This part steadies the top of a small helicopter's main shaft and holds the upper ends of its three servos. Origin: shaft axis, lower face of the bearing; x forward, z up, mm.

- Bearing: 4 x 9 x 4, bonded in, put in from below.
- Servos at 180, 60 and -60 degrees: ears 1.2 thick seat 8 out from the axis and 11.5 to the left, looking outward, with M1.6x4 screws at z 2. Their cases end at z -0.2. A stalled servo pushes its link with 20 N.
- Servo links, 3.2 thick, rise past at radius 19 on the same three angles.
- Rear plates: inner faces at y ±7.5, M1.6 screws at x -34 and -39.5, z 2.25.
- Front plates: inner faces at y ±12, M1.6 screws at x 26.3, z 2.25.
- A guide stands on top, on two vertical M1.6 screws at (-28.8, ±3.6).

5,000 a year.

Everything here hangs on where the bearing sits relative to the servo seats and the frame, so I mill it as one piece from 6061-T6 plate and bore the seat. It is 4.5 mm thick: 4 mm for the bearing and a 0.5 mm lip above it, with a 7.8 mm opening. The seat is 9.02 mm, which leaves room for retaining compound, because a tight press would bind so thin a bearing.

Three lugs, 5.4 mm wide, carry the servo ears. Their threads are blind and 3.4 mm deep for 2.8 mm of screw. The rear arm runs along one side only, from y 4 to 7.5, so that the rear servo's link can pass in the middle. It then widens to 15 mm for the plates and the guide, with a window to save weight. The front arm passes beside the lug of the servo at -60 degrees and ends in a crossbar 24 mm long, which reaches both front plates.

The part in CadQuery (millimetres):

```python
"""Bearing block. The shaft centres it before its screws are tightened."""

import math
import cadquery as cq

SERVO_ANGLES = (180, 60, -60)
SERVO_Z = 82
SERVO_OFFSET = 11.5  # beside the link, so that a screwdriver passes the screw heads on the rear plates
PITCH = {1.6: 0.35, 2: 0.4, 2.5: 0.45, 3: 0.5}
BOND_PLAY = 0.02
LEAD_IN = 0.3
SHAFT_BEARING = (4, 9, 4)  # 684ZZ
GUIDE_X = -25.5
GUIDE_T = 2
GUIDE_SCREWS = [(-28.8, 3.6), (-28.8, -3.6)]
SERVO_CASE = (22, 10, 17)  # long, wide, deep
SERVO_END, SERVO_EAR, SERVO_EAR_T, SERVO_SEAT_R = 4.6, 2.2, 1.2, 8
SERVO_HOLES_Z = (SERVO_Z + SERVO_END + SERVO_EAR, SERVO_Z + SERVO_END - SERVO_CASE[0] - SERVO_EAR)
LUG_W, LUG_L = 4.4, 5.4
BLOCK_Z, BLOCK_T, BLOCK_SCREWS_X, BLOCK_FRONT_X = 86.8, 4.5, (-39.5, -34), 26.3
BLOCK_LIP = 7.8
PLATE_T = 1
FRAME_HALF = 12
CORE_HALF = 7.5
SIDES = (1, -1)


def cosd(a):
    return math.cos(math.radians(a))


def sind(a):
    return math.sin(math.radians(a))


def polar(r, angle):
    return r * cosd(angle), r * sind(angle)


def outline(corners):
    """A closed outline through corners (x, y), or (x, y, radius) where they are rounded."""
    turns = []
    for a, b, c in zip(corners[-1:] + corners[:-1], corners, corners[1:] + corners[:1]):
        at = cq.Vector(*b[:2])
        back, on = (cq.Vector(*a[:2]) - at).normalized(), (cq.Vector(*c[:2]) - at).normalized()
        radius, half = b[2] if len(b) > 2 else 0, back.getAngle(on) / 2
        run = radius / math.tan(half)
        middle = at + (back + on).normalized() * (radius / math.sin(half) - radius) if radius else None
        turns.append((at + back * run, middle, at + on * run))
    last = turns[-1][2]
    path = cq.Workplane("XY").moveTo(last.x, last.y)
    for start, middle, end in turns:
        if (start - last).Length > 1e-6:
            path = path.lineTo(start.x, start.y)
        if middle is not None:
            path = path.threePointArc((middle.x, middle.y), (end.x, end.y))
        last = end
    return path.close()


def holes(body, spots, d, depth):
    """Spots are (point, the way in)."""
    for point, way in spots:
        body = body.cut(cq.Workplane(obj=cq.Solid.makeCylinder(d / 2, depth, cq.Vector(*point), cq.Vector(*way))))
    return body


def tap_depths(d, grip):
    """Depth of thread and of core hole for a screw that goes in by grip."""
    return round(grip + 1.7 * PITCH[d], 1), round(grip + 3.4 * PITCH[d], 1)


def blind_threads(body, spots, d, grip):
    thread, core = tap_depths(d, grip)
    body = holes(body, spots, d, thread)
    return holes(body, spots, d - PITCH[d], core)


def both_sides(points, y):
    """Spots that go inward from the faces at +y and -y, at points (x, z)."""
    return [((x, s * y, z), (0, -s, 0)) for s in SIDES for x, z in points]


def servo_threads(z):
    """The three servos' screws at one height."""
    spots = []
    for a in SERVO_ANGLES:
        x = SERVO_SEAT_R * cosd(a) - SERVO_OFFSET * sind(a)
        y = SERVO_SEAT_R * sind(a) + SERVO_OFFSET * cosd(a)
        spots.append(((x, y, z), (*polar(-1, a), 0)))
    return spots


def inside_corners(solid, face):
    """The vertices at which the outline of an upright solid's top face turns inward."""

    def ring(v):
        around = [polar(0.05, a + 1) for a in range(0, 360, 20)]
        return sum(solid.isInside(cq.Vector(v.X + x, v.Y + y, BLOCK_T / 2)) for x, y in around)

    return [v for v in face.Vertices() if ring(v) > 10]


def servo_lugs():
    """The three lugs that the servos' ears bear on, with their arms."""
    back, low, high = SERVO_SEAT_R - LUG_L, SERVO_OFFSET - LUG_W / 2, SERVO_OFFSET + LUG_W / 2
    arm = [(SERVO_SEAT_R, low - 1, 1), (SERVO_SEAT_R, high, 0.5), (back, high, 1), (back, low), (-1.2, 2.6), (2.8, 0)]
    return [outline(arm).extrude(BLOCK_T).rotate((0, 0, 0), (0, 0, 1), a) for a in SERVO_ANGLES]


BLOCK_REAR_THREADS = both_sides([(x, BLOCK_T / 2) for x in BLOCK_SCREWS_X], CORE_HALF)
BLOCK_FRONT_THREADS = both_sides([(BLOCK_FRONT_X, BLOCK_T / 2)], FRAME_HALF)

rear, front = BLOCK_SCREWS_X[0] - 2.2, BLOCK_FRONT_X
plan = cq.Workplane("XY").circle(6.6).extrude(BLOCK_T)
for lug in servo_lugs():
    plan = plan.union(lug)
plan = plan.union(
    outline([(-4, 6.2), (-8.7, 11.2), (-12, CORE_HALF), (rear, CORE_HALF, 0.5), (rear, -CORE_HALF, 0.5), (GUIDE_X + GUIDE_T / 2, -CORE_HALF, 1),
             (GUIDE_X + GUIDE_T / 2, 4), (-4, 4)]).extrude(BLOCK_T)
)
plan = plan.union(
    outline([(-2, 7), (0, 0), (12, 0), (12, 2.4), (front - 2.3, 2.4), (front - 2.3, -FRAME_HALF, 0.5), (front + 2.3, -FRAME_HALF, 0.5), (front + 2.3, FRAME_HALF, 0.5),
             (front - 2.3, FRAME_HALF, 0.5), (front - 2.3, 6.2), (7, 6.2), (4, 7)]).extrude(BLOCK_T)
)

# round the inside corners of the plan
top = plan.faces(">Z").val()
top = top.fillet2D(1.05, inside_corners(plan.solids().val(), top))
block = cq.Workplane(obj=cq.Solid.extrudeLinear(top, cq.Vector(0, 0, -BLOCK_T)))

# window between the rear screws, and the guide's screw holes
block = block.cut(
    cq.Workplane("XY")
    .center(sum(BLOCK_SCREWS_X) / 2 + 1.4, 0)
    .rect(7.4, 5.4)
    .extrude(BLOCK_T)
    .edges("|Z")
    .fillet(1.6)
)
block = block.cut(cq.Workplane("XY").pushPoints(GUIDE_SCREWS).circle(1.6 / 2).extrude(BLOCK_T))

# bearing seat with a lead-in at 45 degrees, and the lip behind it
seat_d = SHAFT_BEARING[1] + BOND_PLAY
block = block.cut(cq.Workplane("XY").circle(seat_d / 2).extrude(SHAFT_BEARING[2]))
block = block.cut(cq.Workplane(obj=cq.Solid.makeCone(seat_d / 2 + LEAD_IN, seat_d / 2, LEAD_IN)))
block = block.cut(cq.Workplane("XY").circle(BLOCK_LIP / 2).extrude(BLOCK_T))

block = blind_threads(block, servo_threads(SERVO_HOLES_Z[0] - BLOCK_Z), 1.6, 4 - SERVO_EAR_T)
block = blind_threads(block, BLOCK_REAR_THREADS + BLOCK_FRONT_THREADS, 1.6, 4 - PLATE_T)

result = block
```
